Please design the propeller that turns anticlockwise, seen from above, for a 93 g quadcopter with four rotors. Two go on each aircraft, so 400,000 a year.

The datum is the motor's top face, z = 0. A plain 1 mm steel shaft stands 5.5 mm out of it. The propeller must push on by hand and pull off again after a crash. The neighbouring shafts are 94 and 99 mm away, and the aircraft may sweep no more than 190 mm, which caps the diameter at 91. Nothing may rise above z = 13. The body stays below z = 0.

The motor gives 1.3 mN m at 18,200 rpm, where the propeller should lift 23 gf, and 1.9 mN m at 22,400 rpm for 35 gf. Blades will hit walls, furniture and fingers.

Polypropylene bends where a stiffer plastic would chip, and it moulds in one shot with the hub.

I choose 67 mm and two broad blades. A larger disc needs more torque for the same lift, and this small motor would lose the gain as heat in its winding. The chord reaches about 8 mm. The blade angle falls from 22° near the hub to 7° at the tip, because the tip moves faster. The lift is still to be tested.

A blade weighs about 0.14 g, centred some 16 mm out. At 22,400 rpm it pulls with roughly 12 N, so 0.6 mm rounds blend it into the hub. The tips are blunt, with rounded corners.

The hub is 4.5 mm across and starts 0.8 mm above the motor. Its bore is 1.1 mm, with three flats on a 0.9 mm circle that crush onto the shaft over 3.8 mm. They grip despite small errors in the bore. The top ends at z = 8.4.

The model, in FreeCAD:

```python
"""Propeller CCW. Heights count from the ground under the aircraft: the motor's top face, z = 0 in the brief, is at z = 36.6 here."""

import math
import FreeCAD as App
import Part
from FreeCAD import Vector

HEIGHT = 45
MOTOR_LENGTH = 20
MOTOR_Z = 16.6
SHAFT_OUT = 5.5
HUB_D, HUB_Z, HUB_WIDEST_Z, HUB_ROUND, DIMPLE_D, DIMPLE_DEPTH = 4.5, 37.4, 42.2, 0.8, 2.6, 1.2
HUB_BORE, HUB_GRIP_D = 1.1, 0.9  # three flats in the bore crush on the 1 mm shaft
PROP_D, BLADE_EDGE, TIP_ROUND, ROOT_BLEND = 67, 0.4, 3.6, 0.6
BLADE = [(0.8, 1.7, 43.1, 41.2, 1.3, 0.1), (6, 3.2, 43.4, 40.8, 1.1, 0.35), (12, 3.75, 43.35, 40.9, 1.0, 0.45),
         (19, 3.75, 43.1, 41.25, 0.9, 0.4), (26, 3.15, 42.9, 41.7, 0.85, 0.3), (34, 1.85, 42.7, 42.25, 0.8, 0.1)]


def polygon_face(points):
    return Part.Face(Part.makePolygon(points + points[:1]))


def across(points, half=30):
    """A side view (y, z), extruded to both sides."""
    return polygon_face([Vector(-half, y, z) for y, z in points]).extrude(Vector(2 * half, 0, 0))


def blade_lines(half_chord, lead, trail, thick, camber):
    """Upper and lower line of a section, each from the leading edge over the middle to the trailing edge."""
    middle, crest = (lead + trail) / 2 + camber, thick / 2 * math.hypot(1, (lead - trail) / half_chord / 2)
    return [[(half_chord, lead + side * BLADE_EDGE / 2), (0, middle + side * crest), (-half_chord, trail + side * BLADE_EDGE / 2)] for side in (1, -1)]


def spline(points):
    curve = Part.BSplineCurve()
    curve.interpolate(points)
    return curve.toShape()


def make_propeller_ccw():
    axis = Vector(0, 0, 1)

    sections = []
    for radius, *section in BLADE:
        upper, lower = [[Vector(radius, y, z) for y, z in line] for line in blade_lines(*section)]
        sections.append(Part.Wire([
            spline(upper),
            Part.makeLine(upper[-1], lower[-1]),
            spline(lower[::-1]),
            Part.makeLine(lower[0], upper[0]),
        ]))
    blade = Part.makeLoft(sections, True, False, False, 8)
    outline = [(0, -9), (PROP_D / 2 - 3, -9), (PROP_D / 2, -1), (PROP_D / 2, 1), (PROP_D / 2 - 3, 9), (0, 9)]
    plan = polygon_face([Vector(x, y, HUB_Z) for x, y in outline]).extrude(Vector(0, 0, HEIGHT - HUB_Z))
    tip_edges = [e for e in plan.Edges if e.CenterOfMass.x > PROP_D / 2 - 0.1 and e.BoundBox.ZLength > 1]
    blade = blade.common(plan.makeFillet(TIP_ROUND, tip_edges))

    r, bore_top = HUB_D / 2, MOTOR_Z + MOTOR_LENGTH + SHAFT_OUT
    profile = [(HUB_BORE / 2 + 0.25, HUB_Z), (r - 0.15, HUB_Z), (r, HUB_WIDEST_Z), (r - 0.05, HEIGHT), (0, HEIGHT), (0, bore_top),
               (HUB_BORE / 2, bore_top), (HUB_BORE / 2, HUB_Z + 0.4)]
    hub = polygon_face([Vector(x, 0, z) for x, z in profile]).revolve(Vector(0, 0, 0), axis, 360)
    top_edges = [e for e in hub.Edges if isinstance(e.Curve, Part.Circle) and e.CenterOfMass.z > HEIGHT - 0.01]
    hub = hub.makeFillet(HUB_ROUND, top_edges)
    hub = hub.cut(Part.makeSphere(DIMPLE_D / 2, Vector(0, 0, HEIGHT - DIMPLE_DEPTH + DIMPLE_D / 2)))

    grip = across([(HUB_GRIP_D / 2, bore_top), (HUB_GRIP_D / 2, HUB_Z + 0.9), (HUB_BORE / 2 + 0.05, HUB_Z + 0.5), (HUB_BORE / 2 + 0.05, bore_top)], 0.4)
    hub = hub.multiFuse([grip.rotated(Vector(0, 0, 0), axis, angle) for angle in (0, 120, 240)])
    propeller = hub.multiFuse([blade, blade.rotated(Vector(0, 0, 0), axis, 180)])

    # the blade roots are the only free curves that begin and end on the hub's outside
    root_edges = [e for e in propeller.Edges
                  if all(r - 0.2 < math.hypot(v.X, v.Y) < r + 0.01 for v in e.Vertexes)
                  and isinstance(e.Curve, Part.BSplineCurve)]
    return propeller.makeFillet(ROOT_BLEND, root_edges)


result = make_propeller_ccw()
Part.show(result)
```
